This cross wall ties an instrument's chassis together and carries its syringe. Datum: x right, y rear, z from bench, mm; a|b means both.
- Front face y 128, between walls x ±186, on a floor at z 12.5.
- M3 screws enter through the walls (y,z): left (140,274|305), right (140,60|150|240); through the floor (136|172,140); from the cover above, landing on z 355, at (±119,106).
- A vial bay fills x<125, z<258.
- Front shell's bosses end at y 52, (±165,346), screwed from behind.
- On the front, (x,z): M3 (140|174,42), (175,64|80), (144.5|163.5,257), (174,187); M4 (135,56|226); spigot 7 (153,27); coil 15 (154,249); bush 16 (170,220).
- On the rear: valve bracket M4 (100|133,270|314).
- An arm 16 wide moves through at x 154, sweeping z 66 to 154.
- Ribbon cable passes (-110,300).
- Syringe load: 123 N vertical, 16 ahead of the face.
- 800 yearly.

The bay leaves an upside-down L: a leg on the right and a beam above z 260. I cut it from 1.5 mm steel by laser and fold its edges, so one powder-coated piece reaches floor, both walls, cover and front shell.

The foot and side flanges are 20 deep and stiffen the leg, which takes the syringe's 123 N. The top flange runs forward to y 96 for the cover's screws. From it two tabs, 20 wide, reach on to y 52 and turn down behind the shell's bosses. Holes of 8 in the web let a long driver through to those screws.

The slot for the moving arm is 19 wide and runs from z 60 to 170: 1.5 clear at each side and at least 6 at the ends. The M3 points, which are screwed from one side only, get 4.2 holes for pressed-in nuts. The ribbon passes a 60 x 30 window; there is a second one at x 0.

The part in CadQuery (millimetres):

```python
"""Bulkhead."""

import math
import cadquery as cq

WIDTH = 400
FOOT_H = 11
SEAM = 96
BEZEL_BOSSES = [(-165, 52, 346), (165, 52, 346)]  # ends of the screw bosses
POSTS = [(135, 56), (135, 226)]
TRAY_SCREWS, SPIGOT, SPIGOT_D = [(140, 42), (174, 42)], (153, 27), 7
SHEET = 1.5
DECK = FOOT_H + SHEET
CHASSIS_HALF = 187.5
RAIL_Z = 355
FLANGE = 20
INNER_HALF = CHASSIS_HALF - SHEET - 0.2
BULKHEAD_Y, BULKHEAD_LEG_X, PORTAL_Z = 128, 126, 260
COVER_SCREWS = [(x, y) for x in (-119, 119) for y in (106, 415)]
GROMMET_HOLE_D = 16
BULKHEAD_SCREWS = {side: [(BULKHEAD_Y + 12, z) for z in zs] for side, zs in ((-1, (274, 305)), (1, (60, 150, 240)))}  # y, z in the side walls
BULKHEAD_FOOT_SCREWS = [(x, BULKHEAD_Y + 12) for x in (136, 172)]
SCREW_AT = (-29, -64)
SYRINGE_AT = (183, 220, 44)
SYRINGE_X = SYRINGE_AT[0] + SCREW_AT[0]
SLOT_W = 19
SLOT_Z = (60, 170)
BARREL_Z = (170, 240)
HEAD_SCREWS, COIL_AT = [(SYRINGE_X + side * 9.5, BARREL_Z[1] + 17) for side in (-1, 1)], (SYRINGE_X, BARREL_Z[1] + 9)
LEAK_X = 175
LEAK_SCREWS = (64, 80)
LEAK_LEAD_AT = (170, 220)
LEAD_CLAMP_AT = (174, 187)
VALVE_AXIS = (176, 292)
VALVE_BRACKET_SCREWS = [(x, VALVE_AXIS[1] + z) for x in (100, 133) for z in (-22, 22)]
CLEAR = {3: 3.4, 4: 4.5}
CLINCH = {3: 4.2}


def windows(size, spots, radius):
    """The cutter for rounded windows in the web."""
    return (
        cq.Workplane("XZ", origin=(0, BULKHEAD_Y, 0))
        .pushPoints(spots)
        .rect(*size)
        .extrude(-SHEET)
        .edges("|Y")
        .fillet(radius)
    )


def folded(plane, corner, a, b, t=SHEET):
    """The section of a sheet bent at a corner, with an inside radius of t; a and b are the signed lengths of its legs along the plane's x and y."""
    u, v = math.copysign(t, a), math.copysign(t, b)
    return (
        cq.Workplane(plane, origin=corner)
        .moveTo(a, 0)
        .lineTo(2 * u, 0)
        .tangentArcPoint((0, 2 * v), relative=False)
        .lineTo(0, b)
        .lineTo(u, b)
        .lineTo(u, 2 * v)
        .tangentArcPoint((2 * u, v), relative=False)
        .lineTo(a, v)
        .close()
    )


BULKHEAD_NUTS = TRAY_SCREWS + [(LEAK_X, z) for z in LEAK_SCREWS] + HEAD_SCREWS + [LEAD_CLAMP_AT]

half, y = INNER_HALF, BULKHEAD_Y
low, high, tab_y = DECK + 2 * SHEET + 1, RAIL_Z - 2 * SHEET - 1, BEZEL_BOSSES[0][1]

# web
bulkhead = (
    cq.Workplane("XZ", origin=(0, y, 0))
    .polyline([(-half + 4, PORTAL_Z), (BULKHEAD_LEG_X, PORTAL_Z), (BULKHEAD_LEG_X, low), (half - 4, low), (half - 4, high), (-half + 4, high)])
    .close()
    .extrude(-SHEET)
    .edges(cq.selectors.NearestToPointSelector((BULKHEAD_LEG_X, y + SHEET / 2, PORTAL_Z)))
    .fillet(3)
)

# foot, top and side flanges
bulkhead = (
    bulkhead
    .union(folded("YZ", (BULKHEAD_LEG_X, y, DECK), FLANGE, low + 5 - DECK).extrude(half - 6 - BULKHEAD_LEG_X))
    .union(folded("YZ", (-half + 6, y + SHEET, RAIL_Z), SEAM - y - SHEET, high - 5 - RAIL_Z).extrude(2 * (half - 6)))
    .union(folded("XY", (half, y, low + 2), -10, FLANGE).extrude(PORTAL_Z - low - 2))
    .union(folded("XY", (-half, y, PORTAL_Z), 10, FLANGE).extrude(high - 2 - PORTAL_Z))
)

# tabs for the bezel screws
for x, _, z in BEZEL_BOSSES:
    bulkhead = bulkhead.union(folded("YZ", (x - 10, tab_y, RAIL_Z), SEAM + 2 - tab_y, z - 5 - RAIL_Z).extrude(20))
bulkhead = (
    bulkhead.copyWorkplane(cq.Workplane("XZ", origin=(0, tab_y, 0)))
    .pushPoints([(x, z) for x, _, z in BEZEL_BOSSES])
    .circle(CLEAR[3] / 2)
    .cutBlind(-SHEET)
)

# holes in the flanges
for side, spots in BULKHEAD_SCREWS.items():
    bulkhead = (
        bulkhead.copyWorkplane(cq.Workplane("YZ"))
        .pushPoints(spots)
        .circle(CLINCH[3] / 2)
        .cutBlind(side * WIDTH)
    )
bulkhead = (
    bulkhead.copyWorkplane(cq.Workplane("XY", origin=(0, 0, DECK)))
    .pushPoints(BULKHEAD_FOOT_SCREWS)
    .circle(CLINCH[3] / 2)
    .cutBlind(SHEET)
    .copyWorkplane(cq.Workplane("XY", origin=(0, 0, RAIL_Z)))
    .pushPoints(COVER_SCREWS[::2])
    .circle(CLINCH[3] / 2)
    .cutBlind(-SHEET)
)

# openings in the web
bulkhead = (
    bulkhead.cut(windows((SLOT_W, SLOT_Z[1] - SLOT_Z[0]), [(SYRINGE_X, sum(SLOT_Z) / 2)], 1))
    .copyWorkplane(cq.Workplane("XZ", origin=(0, y, 0)))
    .pushPoints(BULKHEAD_NUTS)
    .circle(CLINCH[3] / 2)
    .cutBlind(-SHEET)
    .pushPoints(POSTS + VALVE_BRACKET_SCREWS)
    .circle(CLEAR[4] / 2)
    .cutBlind(-SHEET)
    .pushPoints([SPIGOT])
    .circle((SPIGOT_D + 2) / 2)
    .cutBlind(-SHEET)
    .pushPoints([COIL_AT])
    .circle(15.5 / 2)
    .cutBlind(-SHEET)
    .pushPoints([(x, z - 2) for x, _, z in BEZEL_BOSSES])  # for the driver
    .circle(8 / 2)
    .cutBlind(-SHEET)
    .pushPoints([LEAK_LEAD_AT])
    .circle(GROMMET_HOLE_D / 2)
    .cutBlind(-SHEET)
    .cut(windows((60, 30), [(-110, 300), (0, 300)], 6))
)

result = bulkhead
```
